This is the fixed core of a drone's outrunner motor. It stands on a 3 mm nylon roof, whose top is the datum, with a 21.2 mm centring hole and four M3 screws from below on a 32 mm circle. It carries the stator, 22 mm in bore and 10 mm high, whose underside lies 9.5 mm up. Two 688 bearings, 8 by 16 by 5 mm, occupy heights from -2 to 3 and from 17 to 22 mm. The lower one passes 50 N of lift upward into this part; the upper one must slide on a wave washer 0.6 mm high when squeezed. Three leads go down through the roof 23 mm from the axis, in a rubber grommet that plugs a 6 by 15 mm slot there and needs the same slot in this part. The magnet ring turns above it, from 5 mm up, and the bell from 23.5 mm. Peak torque is 1.5 N m; air and spray reach everything. Yearly quantity: 1,200.

Bearings and stator must share one axis, so the part is turned, from 6061 bar, which also draws heat from the windings. Spray would pit the bare metal, so it is anodised; the seats' sizes below hold after that.

A central tube carries everything. Its lower seat is 15.99 mm, a press fit, and ends at a shoulder where the bore narrows to 14 mm; the lift pushes the outer ring against it. The upper seat is 16.02 mm and 5.6 mm deep, so that ring can slide on its wave washer. Outside, the tube is 21.96 mm for the bonded stator, which rests on a 26 mm step at 9.5 mm.

The flange is 62 mm across but only 2 mm thick. It grows to 4.5 mm within a 39 mm boss, where the M3 threads need depth. A 21 mm pilot, 2 mm deep, centres it in the roof. Four 6 by 15 mm slots are milled through the thin part: one passes the leads, and the other three save weight.

CAD program (FreeCAD, mm):

```python
"""Motor base."""

import math
import FreeCAD as App
import Part
from FreeCAD import Vector

WAVE_GAP = 0.6
PHASE_SLOT = (-23, 6, 15)                               # x, width, length
BASE_D, BASE_T, BASE_PILOT, MOTOR_PCD = 62, 4.5, 21, 32
BASE_BOSS, BASE_RIM = 39, 2                                         # the flange is thick only round its screws
STATOR_BORE = 22
STATOR_Z = 9.5
BEARING_W = 5
BEARING_Z = (-2, 17)
BEARING_SEAT, BEARING_SLIP = 15.99, 16.02                           # N7 below, where the lift bears on the shoulder; G7 above, on a wave washer
TOWER_TOP = BEARING_Z[1] + BEARING_W
UP, DOWN = Vector(0, 0, 1), Vector(0, 0, -1)


def sin(a):
    return math.sin(math.radians(a))


def cos(a):
    return math.cos(math.radians(a))


def swung(point, angle):
    return point[0] * cos(angle) - point[1] * sin(angle), point[0] * sin(angle) + point[1] * cos(angle)


MOTOR_SCREWS = [swung((MOTOR_PCD / 2, 0), 45 + 90 * k) for k in range(4)]


def lathe(section):
    """Revolves a half section of (radius, height) about the z axis."""
    points = [Vector(r, 0, z) for r, z in section]
    face = Part.Face(Part.makePolygon(points + points[:1]))
    return face.revolve(Vector(0, 0, 0), UP, 360)


def seat(d, mouth, way, depth, lead=0.5):
    """A blind bore with a lead-in."""
    bore = Part.makeCylinder(d / 2, depth, mouth, way)
    return bore.fuse(Part.makeCone(d / 2 + lead, d / 2, lead, mouth, way))


def slot(x, width, length):
    """A round-ended slot along y, centred on (x, 0), through the flange."""
    r, y = width / 2, (length - width) / 2
    a, b = Vector(x + r, -y, 0), Vector(x + r, y, 0)
    c, d = Vector(x - r, y, 0), Vector(x - r, -y, 0)
    wire = Part.Wire([
        Part.LineSegment(a, b).toShape(),
        Part.Arc(b, Vector(x, y + r, 0), c).toShape(),
        Part.LineSegment(c, d).toShape(),
        Part.Arc(d, Vector(x, -y - r, 0), a).toShape(),
    ])
    return Part.Face(wire).extrude(Vector(0, 0, BASE_T))


BASE_OUTSIDE = [(BASE_PILOT / 2 - 0.4, BEARING_Z[0]), (BASE_PILOT / 2, BEARING_Z[0] + 0.4), (BASE_PILOT / 2, 0), (BASE_D / 2, 0), (BASE_D / 2, BASE_RIM - 0.5),
                (BASE_D / 2 - 0.5, BASE_RIM), (BASE_BOSS / 2, BASE_RIM), (BASE_BOSS / 2, BASE_T),
                (13, BASE_T), (13, STATOR_Z), (STATOR_BORE / 2 - 0.02, STATOR_Z), (STATOR_BORE / 2 - 0.02, TOWER_TOP - 0.5), (STATOR_BORE / 2 - 0.52, TOWER_TOP)]
BASE_WAIST = 14

base = lathe([(BASE_WAIST / 2, BEARING_Z[0]), *BASE_OUTSIDE, (BASE_WAIST / 2, TOWER_TOP)])
base = base.cut(seat(BEARING_SEAT, Vector(0, 0, BEARING_Z[0]), UP, BEARING_W, 0.4))
base = base.cut(seat(BEARING_SLIP, Vector(0, 0, TOWER_TOP), DOWN, BEARING_W + WAVE_GAP, 0.4))
for x, y in MOTOR_SCREWS:
    base = base.cut(Part.makeCylinder(1.5, BASE_T, Vector(x, y, 0)))
phase_slot = slot(*PHASE_SLOT)
for k in range(4):     # one passes the phase leads, the others save weight
    base = base.cut(phase_slot.rotated(Vector(0, 0, 0), UP, 90 * k))

result = base.removeSplitter()
Part.show(result)
```
